- The neck is the upright mouth of a buoy's dry hull. It carries a removable lid and the electronics cartridge.
- Heights are from its lower end. The lowest 37 mm sit in a PVC socket for 114.3 mm pipe. A collar of 114.5 mm bore surrounds it up to 89.8.
- Lid: bore 114.1 mm up to 107, then 109.4 mm. A 109 x 3 mm O-ring at 100 seals it.
- The lid drops on and turns 30 degrees, clockwise seen from above, to shut. Its four tracks are 113.6 mm across and run from 114 to 119.4. With the lid shut they end at 57, 147, 237 and 327 degrees, and hold lugs centred on 45, 135, 225 and 315 degrees.
- An M5 lock screw enters at 90 degrees, height 130.
- The cartridge's handle, 108 x 3 mm with ends 6 mm high, lies along 0 to 180 degrees, 2.5 mm off the axis toward 90 degrees, flush with the rim at 140.
- A liner of 102.4 mm hangs inside on 3 mm countersunk screws at 0 and 180 degrees, height 120.
- Lid load: 360 N upward. Ten a year.

Standard 4 inch PVC pipe fits the socket as it comes and welds to it, so the neck is turned from pipe and little but its upper part is worked.

The seal land is 113.8 mm across, 0.15 mm clear of the lid all round. A groove with a 109 mm root squeezes the cord by 0.45 mm, or 15%, and leaves 3.2 mm of wall to the 102.6 mm bore. The groove lies below the lugs, so the ring runs on an unbroken bore.

Above the land the tip shrinks to 108.4 mm, and four lugs 5 mm high are milled on it. A ramp of 1.5 mm under each leading end draws the lid down as it turns. At 360 N each lug takes 90 N on a root of at least 15 x 3.5 mm, or 1.7 MPa.

Two notches, 3.4 mm wide and 6 mm deep, take the handle. A 5.5 mm hole receives the lock screw's tip.

The part in build123d (millimetres):

```python
"""Neck, with its lower end at z = 0. Levels among the first constants, such as NECK_TOP, NECK_BORE_Z and SEAL_Z, count from 20 mm (HUB_LAND) below that end."""

from math import cos, hypot, radians, sin
from build123d import *

PIPE_D, PIPE_WALL = 114.3, 6  # 4 inch schedule 40 pipe, at its least wall
PIPE_R = PIPE_D / 2
BORE_R = PIPE_R - PIPE_WALL
LEAD = 1  # lead-in of sockets and spigots
HUB_LAND = 20
NECK_TOP, NECK_STEP, NECK_LAND_R, NECK_TIP_R = 160, 126, 56.9, 54.2
NECK_BORE_R, NECK_BORE_Z = 51.3, 100  # bored true down to here
TOP_MOUTH = 112
GASKET_T = 2.5
GASKET_SQUEEZE = 0.3
COLLAR_TOP = TOP_MOUTH - GASKET_T + GASKET_SQUEEZE
SEAL_Z = 120
SEAL_GROOVE_D = 109
SEAL_GROOVE_W = 4
LUG_Z, LUG_H, LUG_R, LUG_ARC, LUG_ROOT, LUGS = 134, 5, 56.6, 16, 3, (45, 135, 225, 315)  # bayonet lugs
RAMP_H, RAMP_RISE, RAMP_RUN, RAMP_PAST, RAMP_D = 1.5, 2, 13, 6, 12  # under each lug's leading end: it draws the cap down
SLOT_PATH_R = 51.8
LOCK_AT = 90
LOCK_Z = 150
LOCK_HOLE = 5.5
M3_CLEAR = 3.4
M3_HEAD_D = 6.8
GUIDE_EARS = (0, 180)
GUIDE_SCREW_Z = 140
BAR_T = 2
HANDLE_EAR = 6
HANDLE_T = 3
HANDLE_NOTCH_W = 3.4
HANDLE_Y = BAR_T / 2 + HANDLE_T / 2
HANGING = (Align.CENTER, Align.CENTER, Align.MAX)


def polar(r, angle, z=0):
    return (r * cos(radians(angle)), r * sin(radians(angle)), z)


def radial(r, angle, z):
    """A plane on a round wall, looking outward."""
    return Plane(origin=polar(r, angle, z), x_dir=(0, 0, 1), z_dir=polar(1, angle))


def section(points, plane=Plane.XZ):
    """A closed outline. A point with a third number is reached by an arc of that radius, anticlockwise if positive."""
    with BuildSketch(plane) as sketch:
        with BuildLine():
            for a, b in zip(points, points[1:] + points[:1]):
                if len(b) == 3:
                    RadiusArc(a[:2], b[:2], -b[2])
                else:
                    Line(a[:2], b)
        make_face()
    return sketch.sketch


def ring(outside, inside):
    """The section of a turned piece from its two profiles, both listed upward."""
    return section(outside + inside[::-1])


NECK_L = NECK_TOP - HUB_LAND
NECK_OUT = [(r, z - HUB_LAND) for r, z in ((PIPE_R - LEAD, HUB_LAND), (PIPE_R, HUB_LAND + LEAD), (PIPE_R, COLLAR_TOP), (NECK_LAND_R, COLLAR_TOP + 0.5), (NECK_LAND_R, NECK_STEP),
                                           (NECK_TIP_R, NECK_STEP), (NECK_TIP_R, NECK_TOP - 0.5), (NECK_TIP_R - 0.5, NECK_TOP))]
NECK_IN = [(r, z - HUB_LAND) for r, z in ((BORE_R, HUB_LAND), (BORE_R, NECK_BORE_Z - LEAD), (NECK_BORE_R, NECK_BORE_Z), (NECK_BORE_R, NECK_TOP - LEAD), (NECK_BORE_R + LEAD, NECK_TOP))]


def seal_groove(root_d, z):
    with BuildSketch(Plane.XZ) as groove:
        with Locations((root_d / 2, z)):
            Rectangle(PIPE_WALL, SEAL_GROOVE_W, align=(Align.MIN, Align.CENTER))
    return groove.sketch


def lug_ring():
    """The neck's tip with its four lugs, whose ends match the ends of the cap's slots."""
    with BuildSketch() as lugs:
        Circle(NECK_TIP_R)
        for angle in LUGS:
            SlotArc(Edge.make_circle(SLOT_PATH_R, start_angle=angle - LUG_ARC / 2, end_angle=angle + LUG_ARC / 2), 2 * (LUG_R - SLOT_PATH_R))
        fillet([v for v in lugs.vertices() if abs(hypot(v.X, v.Y) - NECK_TIP_R) < 0.01 and abs(v.Y) > 1], LUG_ROOT)
    return lugs.sketch


RAMP_X, RAMP_TOP = NECK_TIP_R + 0.1 + RAMP_D / 2, LUG_Z + RAMP_H - HUB_LAND
RAMP_PATH = [(RAMP_X, RAMP_PAST - RAMP_RUN, RAMP_TOP - RAMP_RISE), (RAMP_X, RAMP_PAST, RAMP_TOP)]
RAMPS = [angle + LUG_ARC / 2 for angle in LUGS]


def lug_ramp():
    """What a disc takes from under a lug as it climbs along a tangent to the neck."""
    with BuildPart() as ramp:
        for x, y, z in RAMP_PATH:
            with BuildSketch(Plane.XY.offset(z)):
                with Locations((x, (y + RAMP_PAST + 1) / 2)):
                    SlotCenterToCenter(RAMP_PAST + 1 - y, RAMP_D, rotation=90)
        loft(ruled=True)
    return ramp.part


ramp = lug_ramp()
with BuildPart() as neck:
    revolve(ring(NECK_OUT, [(0, 0), (0, NECK_L)]), Axis.Z)
    extrude(Pos(0, 0, LUG_Z - HUB_LAND) * lug_ring(), amount=LUG_H)
    with Locations(*[Rot(0, 0, angle) for angle in RAMPS]):
        add(ramp, mode=Mode.SUBTRACT)
    revolve(ring(NECK_IN, [(0, 0), (0, NECK_L)]), Axis.Z, mode=Mode.SUBTRACT)
    revolve(seal_groove(SEAL_GROOVE_D, SEAL_Z - HUB_LAND), Axis.Z, mode=Mode.SUBTRACT)
    with Locations((0, HANDLE_Y, NECK_L)):
        Box(2 * PIPE_D, HANDLE_NOTCH_W, HANDLE_EAR, align=HANGING, mode=Mode.SUBTRACT)
    with Locations(radial(NECK_TIP_R, LOCK_AT, LOCK_Z - HUB_LAND)):
        Hole(LOCK_HOLE / 2, PIPE_WALL)
    with Locations(*[radial(NECK_TIP_R, angle, GUIDE_SCREW_Z - HUB_LAND) for angle in GUIDE_EARS]):
        CounterSinkHole(M3_CLEAR / 2, M3_HEAD_D / 2, PIPE_WALL, counter_sink_angle=90)

result = neck.part
```
